At the tail of a small quadcopter, the radio receiver's T antenna must lie crosswise behind the body and survive tail-first landings.

Datum: midway between the two tail posts, on the bottom plate's upper face.
- The posts are 5 mm across and 25 mm apart. The part holds to them without screws.
- The antenna's axis runs parallel to the line of the posts, 16.7 mm behind it and 1 mm up. The plate ends 4 mm behind the posts.
- The antenna is 56 mm long, with a middle boss 5.5 mm across and 8 long and ends 3.6 mm across. Its 1.1 mm lead leaves the boss sideways and stays attached during fitting.
- A second, rigid mount slides onto the same posts. Its underside is 16.5 mm up, and it must be pressed from below so that it can't rattle.
- Yearly need: 500. The shop doesn't print flexible materials.

Three jobs here need a part that gives: gripping posts, gripping an antenna and pressing on the mount above. Moulded TPU does all three.

Two sleeves go over the posts. Their bores grip at 4.85 mm over the top 7 mm only and widen below, so they push on by hand. They are 16.8 mm tall in a 16.5 mm space, and the 0.3 mm squeeze keeps the upper mount quiet.

A web 4 mm thick runs back from the sleeves to a cross tube 17 mm long and 9.4 mm across, which can fold in a tail landing.

The antenna enters from one end. Its slim tip passes a 4.2 mm collar, and the boss stops there, held by a 5.3 mm bore. A slot 1.6 mm wide, open at the entry end, lets the lead travel in with it.

The tube lies across the sleeves, so the mould needs a slide at each end of it.

The part in FreeCAD (millimetres):

```python
"""Receiver antenna mount. The brief's datum is at (78.3, 0, 16.5); x runs to the tail, y to the right and z up."""

import math
import FreeCAD as App
import Part
from FreeCAD import Vector

SKID_H = 8.5
ARM_T = 5
DECK_T = 3
Z_ARM = SKID_H
Z_DECK = Z_ARM + ARM_T
Z_FLOOR = Z_DECK + DECK_T
END_X = 78.3
TAIL_Y = 12.5
SLEEVE_D = 7.4
SLEEVE_BORE, RX_TUBE_BORE = 4.85, 5.3   # the soft mounts stretch: about 25 N pushes a sleeve down its standoff and 10 N the T antenna home
SLEEVE_GRIP, SLEEVE_RELIEF, SLEEVE_MOUTH, LEAD_IN, DRAFT = 7, 5.1, 5.3, 0.5, 0.6   # a sleeve grips at its top only
Z_SPLIT = 33
TAIL_SQUEEZE = 0.3
TAIL_SLEEVE_L = Z_SPLIT + TAIL_SQUEEZE - Z_FLOOR
TUBE_AT = (95, 17.5)
RX_TUBE_D = 9.4
BOSS_L = 8
RX_TUBE_L = 17
WEB_T = 4
RX_STOP_BORE = 4.2                    # the antenna's boss stops on this collar
COAX_SLOT, COAX_SLOT_FROM, COAX_LEAN = 1.6, -3.5, 32   # the slot runs out at the right end, so that the antenna slides in with its lead on
DIPOLE = App.Placement(Vector(TUBE_AT[0], 0, TUBE_AT[1]), App.Rotation(Vector(1, 0, 0), 90))


def blend(before, corner, after):
    """Start, middle and end of the arc that rounds a corner (x, y, radius); the corner alone if it is sharp."""
    at = Vector(corner[0], corner[1], 0)
    if len(corner) < 3:
        return [at]
    a = (Vector(before[0], before[1], 0) - at).normalize()
    b = (Vector(after[0], after[1], 0) - at).normalize()
    half, r = a.getAngle(b) / 2, corner[2]
    return [at + a * (r / math.tan(half)), at + (a + b).normalize() * (r / math.sin(half) - r), at + b * (r / math.tan(half))]


def outline(corners):
    """A face through corners (x, y) or (x, y, radius)."""
    blends = [blend(corners[k - 1], c, corners[(k + 1) % len(corners)]) for k, c in enumerate(corners)]
    edges = []
    for points, following in zip(blends, blends[1:] + blends[:1]):
        if len(points) > 1:
            edges.append(Part.Arc(*points).toShape())
        if (following[0] - points[-1]).Length > 1e-6:
            edges.append(Part.makeLine(points[-1], following[0]))
    return Part.Face(Part.Wire(edges))


def both_sides(half):
    """Corners on the +y side, followed by their mirror images."""
    return half + [(c[0], -c[1], *c[2:]) for c in reversed(half)]


def upright(face):
    """The face turned from the XY plane into the XZ plane."""
    return face.rotated(Vector(0, 0, 0), Vector(1, 0, 0), 90)


def turned(profile):
    """A solid of revolution about z through (radius, z)."""
    return upright(outline(profile)).revolve(Vector(0, 0, 0), Vector(0, 0, 1), 360)


def sleeve_bore(height):
    """From the sleeve's foot: a mouth, a free length, and the grip at the top."""
    free = height - SLEEVE_GRIP
    return turned([(0, 0), (SLEEVE_MOUTH / 2, 0), (SLEEVE_RELIEF / 2, free - LEAD_IN), (SLEEVE_BORE / 2, free), (SLEEVE_BORE / 2, height), (0, height)])


def tail_posts(z):
    return [Vector(END_X, s * TAIL_Y, z) for s in (-1, 1)]


def receiver_mount_body():
    r, half, height = RX_TUBE_D / 2, RX_TUBE_L / 2, TAIL_SLEEVE_L
    sleeve = SLEEVE_D / 2 + 0.1
    post = turned([(0, 0), (sleeve + 0.2, 0), (sleeve + 0.2, WEB_T - 1), (sleeve, WEB_T), (sleeve - (height - WEB_T) * math.tan(math.radians(DRAFT)), height), (0, height)])
    posts = [post.translated(at) for at in tail_posts(Z_FLOOR)]
    web = outline(both_sides([(END_X - 1, TAIL_Y), (END_X + 2.8, TAIL_Y + 2), (85.5, 6.5, 6), (TUBE_AT[0], 6.5)]))
    web = web.extrude(Vector(0, 0, WEB_T)).translated(Vector(0, 0, Z_FLOOR))
    tube = turned([(0, -half), (r, -half, 1.2), (r, half, 1.2), (0, half)]).transformed(DIPOLE.toMatrix())
    return web.multiFuse(posts + [tube]).removeSplitter()


def dipole_seat():
    """The bore from the right end up to the collar, with the slot for the lead; z runs to the left."""
    bore, half, stop = RX_TUBE_BORE / 2, RX_TUBE_L / 2, BOSS_L / 2
    seat = turned([(0, -half), (bore + LEAD_IN, -half), (bore, LEAD_IN - half), (bore, stop), (RX_STOP_BORE / 2, stop + 0.4), (RX_STOP_BORE / 2, stop + 1.6), (0, stop + 1.6)])
    w = COAX_SLOT / 2
    slot = upright(outline([(-w, -half), (w, -half), (w, -COAX_SLOT_FROM, 0.7), (-w, -COAX_SLOT_FROM, 0.7)]))
    slot = slot.extrude(Vector(0, RX_TUBE_D / 2 + 0.5, 0)).rotated(Vector(0, 0, 0), Vector(0, 0, 1), COAX_LEAN)
    return seat.fuse(slot).removeSplitter()


def dipole_mouth():
    bore, half = RX_TUBE_BORE / 2, RX_TUBE_L / 2
    return turned([(0, BOSS_L / 2 + 1.6), (bore - 0.1, BOSS_L / 2 + 1.6), (bore, half), (0, half)])


mount = receiver_mount_body()
for tool in (dipole_seat(), dipole_mouth()):
    mount = mount.cut(tool.transformed(DIPOLE.toMatrix()))
for at in tail_posts(Z_FLOOR):
    mount = mount.cut(sleeve_bore(TAIL_SLEEVE_L).translated(at))

result = mount.removeSplitter()
Part.show(result)
```
